Two parallel steel plates in a small extruder must swing together about one pivot. This part links them at a radius of 17.9 mm. Heights are from the outer face of the thicker plate.

- Thicker plate: 0 to 1.5 mm, with a 3 mm hole countersunk 0.4 mm on its outer face, where nothing may stand proud
- Thinner plate: 11.7 to 12.7 mm, with a 2 mm hole; it must lift off by hand for service
- Sideways load at the thinner plate: 45 N
- It sweeps along a path 4.6 mm wide in the case
- Quantity: 500 a year

One end must stay for good and the other must come off, so the two ends differ. The foot, 3 mm in diameter, is riveted over into the countersink and ends flush. The far end is a 1.97 mm tenon, chamfered, which slips into the 2 mm hole with 0.03 mm of play.

Between them the body is 4 mm in diameter and 10.2 mm long. Its shoulders seat on both plates and set their distance, and it keeps 0.3 mm to each side of its path.

The 45 N acts 10.7 mm above the thicker plate. At the 3 mm foot, the weakest section, that gives 45 x 10.7 / 2.65 = 182 MPa. Annealed 304 yields at about 205 MPa, and bright-drawn bar at more. 304 is also ductile enough to rivet without cracking, which a free-cutting grade is not sure to be. The post is a simple turned piece.

The part in build123d (millimetres):

```python
"""Post. As set: its foot is spun flush into the lever plate's countersink."""

from build123d import *

CAM_FLOOR = 3.1
PIN_D = 3
TURNED_CHAMFER = 0.2
PLATE_T, LEVER_Z, CAM_T = 1.5, -9.6, 1
CAM_Z = CAM_FLOOR - CAM_T  # CAM_FLOOR, LEVER_Z and CAM_Z are heights in the extruder; the post's own count from LEVER_Z, the thicker plate's outer face
POST_D = 4
RIVET_D, RIVET_SINK, TENON_D, SLIP = PIN_D, 0.4, 2, 0.03  # the post is riveted into the lever; the cam plate slips on its tenon, and lifts off for service
POST_L = CAM_FLOOR - LEVER_Z
UPRIGHT = (Align.CENTER, Align.CENTER, Align.MIN)


def boss(at, way, d, length, mode=Mode.ADD):
    with Locations(Plane(at, z_dir=way)):
        Cylinder(d / 2, length, align=UPRIGHT, mode=mode)


def post_body():
    """The post above the lever plate, with the tenon that drives the cam plate."""
    with BuildPart(mode=Mode.PRIVATE) as post:
        boss((0, 0, PLATE_T), (0, 0, 1), TENON_D - SLIP, POST_L - PLATE_T)
        chamfer(post.edges().sort_by(Axis.Z)[-1], TURNED_CHAMFER)
        boss((0, 0, PLATE_T), (0, 0, 1), POST_D, CAM_Z - LEVER_Z - PLATE_T)
    return post.part


with BuildPart() as post:
    add(post_body())
    Cylinder(RIVET_D / 2, PLATE_T, align=UPRIGHT)
    Cone(RIVET_D / 2 + RIVET_SINK, RIVET_D / 2, RIVET_SINK, align=UPRIGHT)

result = post.part
```
